In a short circuit, the high-voltage coil of a transformer is pushed outward. Two bands round each coil help to hold its outer layer in place. Design the band.

- The coil's outside is oblong: half circles of 133 mm radius, centres 86 mm apart. The winding is 340 mm high.
- The bands' middles are 170 mm apart in height.
- An insulating board stands 3.5 mm from the coil, between it and the next phase. Oil must still flow through that space.
- The coil sheds heat through its outer surface, so most of it must stay open.
- Any closed loop round the coil has about 8 V induced in it.
- The coil is cured in an oven, then works in oil at up to 105 °C.
- 3,000 a year for 500 transformers.

A metal strap would be a shorted turn: 8 V round a closed loop of almost no resistance drives a destructive current. The band must therefore insulate and still be strong in tension, which points to glass tape with resin.

It is wound directly on the finished coil and cured with it. It follows the oblong exactly, bonds to the outer layer, and needs no buckle or clip that would stand out between the phases.

The band is 0.6 mm thick. Of the 3.5 mm to the board, 2.9 mm stay free for oil.

It is 25 mm wide. Two bands cover 50 of the coil's 340 mm, so about 85% of the outer surface still meets the oil. How well they hold in a full short circuit has to be tested.

The model, in OpenSCAD:

```openscad
// Coil band. Resin-glass tape over the outer layer.

$fn = 360;

TAPE_W = 25;
TAPE_T = 0.6;
COIL_STRAIGHT = 76;
HV_OUT = 133;
BAR_BULGE = 10;  // the two lead bars add to the build: the front end's centre lies so much further out

eps = 0.01;

module oblong(radius) {
    hull() {
        translate([0, COIL_STRAIGHT / 2]) circle(r = radius);
        translate([0, -COIL_STRAIGHT / 2 - BAR_BULGE]) circle(r = radius);
    }
}

module coil_ring(inner, outer, height) {
    difference() {
        linear_extrude(height = height) oblong(outer);
        translate([0, 0, -eps])
            linear_extrude(height = height + 2 * eps) oblong(inner);
    }
}

coil_ring(HV_OUT, HV_OUT + TAPE_T, TAPE_W);
```
